- Carries the window of a vacuum glove box. With the pane off, equipment of 600 x 350 mm is loaded through it.
- It fills the sloped front: 1108 mm between the side walls, 538 from the lower front's edge to the roof's edge. Datum: the window's middle, 267 up the slope.
- The pane is 30 mm acrylic, allowed 12 MPa. It rests on a gasket whose inner edge is 1036 x 436 mm.
- 22 M8 studs stand on a 1080 x 480 mm rectangle.
- Stiffeners may be welded behind: rails 50 mm deep above and below the opening, and a 20 x 30 mm strut from rail to rail.
- Wanted: one clear view at least 900 mm wide and 300 high.
- Vacuum presses the pane inward with about 43 kN.
- Gloved arms rub on its edges; it is wiped with ethanol.
- 150 a year.

Equipment 600 mm wide has to pass, yet the pane needs support. Undivided, a 30 mm pane would span the gasket's 1036 x 436 mm and see about 0.67 x 0.1 x 436² / 30² = 14 MPa, over its limit. So a 25 mm bar divides the opening.

In the centre, the bar would leave two openings of 490 mm. I set it 200 mm to the left, which leaves 690 and 290. The pane then sees about 11 MPa, but one clear view of 900 mm is missed.

The bar takes up to 0.101 x 515 x 405 = 21 kN. Alone, at 25 x 12 mm, it would reach 21,000 x 405 / 8 / 600 = 1,770 MPa, so the strut behind shares the load.

The plate is 12 mm 304, laser-cut. Its openings stop 15.5 mm short of the gasket. The steel stays bare, and a brush wheel breaks the edges for the gloves' sake.

The model, in FreeCAD:

```python
"""Window seat."""

import FreeCAD as App
import Part
from FreeCAD import Vector
from math import cos, radians

LENGTH = 1120
HEIGHT = 890
WALL = 6  # thickness of the side walls, between which the seat fits
INSIDE_L = LENGTH - 2 * WALL
RIB = 50
ROOF = RIB + HEIGHT
KNEE = 410
SLOPE = 10
SLOPE_L = (ROOF - KNEE) / cos(radians(SLOPE))
FRAME_UP = 267
SEAT_T = 12
OPENING, MULLION_W, MULLION_X = (1005, 405), 25, -200

seat = Part.makeBox(INSIDE_L, SLOPE_L, SEAT_T, Vector(-INSIDE_L / 2, -FRAME_UP, 0))
for side in (-1, 1):
    outer, inner = side * OPENING[0] / 2, MULLION_X + side * MULLION_W / 2
    corner = Vector(min(outer, inner), -OPENING[1] / 2, 0)
    opening = Part.makeBox(abs(outer - inner), OPENING[1], SEAT_T, corner)
    uprights = [e for e in opening.Edges if abs(e.CenterOfMass.z - SEAT_T / 2) < 0.01]
    seat = seat.cut(opening.makeFillet(SEAT_T / 2, uprights))

result = seat
Part.show(result)
```
